- Job: the finger grip on the removable top lid of a pool robot. It also carries a clear decorative cap.
- Datum: z = 0 is the plane on which the cap sits, centred on the part.
- Above: the cap, polycarbonate, 94 x 24 mm outside with 7 mm corners. Its open underside measures 90 x 20 mm.
- Below: the lid, also polycarbonate. Its flat land lies at z = -8 and measures 85 x 15 mm. A tongue of 80.6 x 10.6 mm stands 1.5 mm above the land.
- Load: fingertips pull upward while a thumb presses the lid's catch with about 10 N.
- Both joints are permanent.
- Environment: chlorinated water, sun, wet hands.
- 40,000 a year.

The cap is 9 mm longer and wider than the land below it, and that difference can become the grip. I keep the full 94 x 24 mm for the top millimetre, then slope the sides in to 85 x 15 mm at the bottom. This leaves a 4.5 mm overhang all round for the fingertips.

Polycarbonate matches both neighbours, so both joints can be welded. A tongue 2 mm high stands on top. At 89.6 x 19.6 mm it enters the cap with 0.2 mm of play a side. The opening at the bottom is 80.8 x 10.8 mm and drops over the lid's tongue with 0.1 mm a side.

The part is an open frame, injection moulded. Its inside narrows downward along with its outside, which keeps the walls fairly even. The mould parts at the wide rim, and a plain plug forms the inside, so no slides are needed.

The part in build123d (millimetres):

```python
"""Cap base. It overhangs the lid all round, for the fingertips; its tongue takes the clear cap."""

from build123d import *

CAP_W = 94
CAP_L = 24
CAP_R = 7
BASE_H, BASE_FLARE = 8, 4.5  # the base under the cap widens upward, and is the lid's grip


def cut(*tools):
    """Takes the tools away from the piece that is being built."""
    add(list(tools), mode=Mode.SUBTRACT)


def join(*features):
    """Adds the features to the piece that is being built."""
    add(list(features))


def tapered(outline, levels):
    """A solid through outline(inset) at each (z, inset)."""
    with BuildPart() as solid:
        loft([Pos(0, 0, z) * outline(inset) for z, inset in levels], ruled=True)
    return solid.part


def rounded_box(w, l, r, at=(0, 0)):
    """The outline of a rectangle with round corners, for any inset."""
    def outline(inset=0):
        with BuildSketch() as sketch:
            with Locations(at):
                RectangleRounded(w - 2 * inset, l - 2 * inset, max(r - inset, 0.3))
        return sketch.face()
    return outline


cap_outline = rounded_box(CAP_W, CAP_L, CAP_R)

with BuildPart() as base:
    join(tapered(cap_outline, [(0, 0), (-1, 0.05), (1.5 - BASE_H, BASE_FLARE - 0.1), (-BASE_H, BASE_FLARE)]), tapered(cap_outline, [(0, 2.2), (2, 2.3)]))
    cut(tapered(cap_outline, [(2, 3.4), (-2, 3.5), (2 - BASE_H, BASE_FLARE + 2), (-BASE_H, BASE_FLARE + 2.1)]))

result = base.part
```
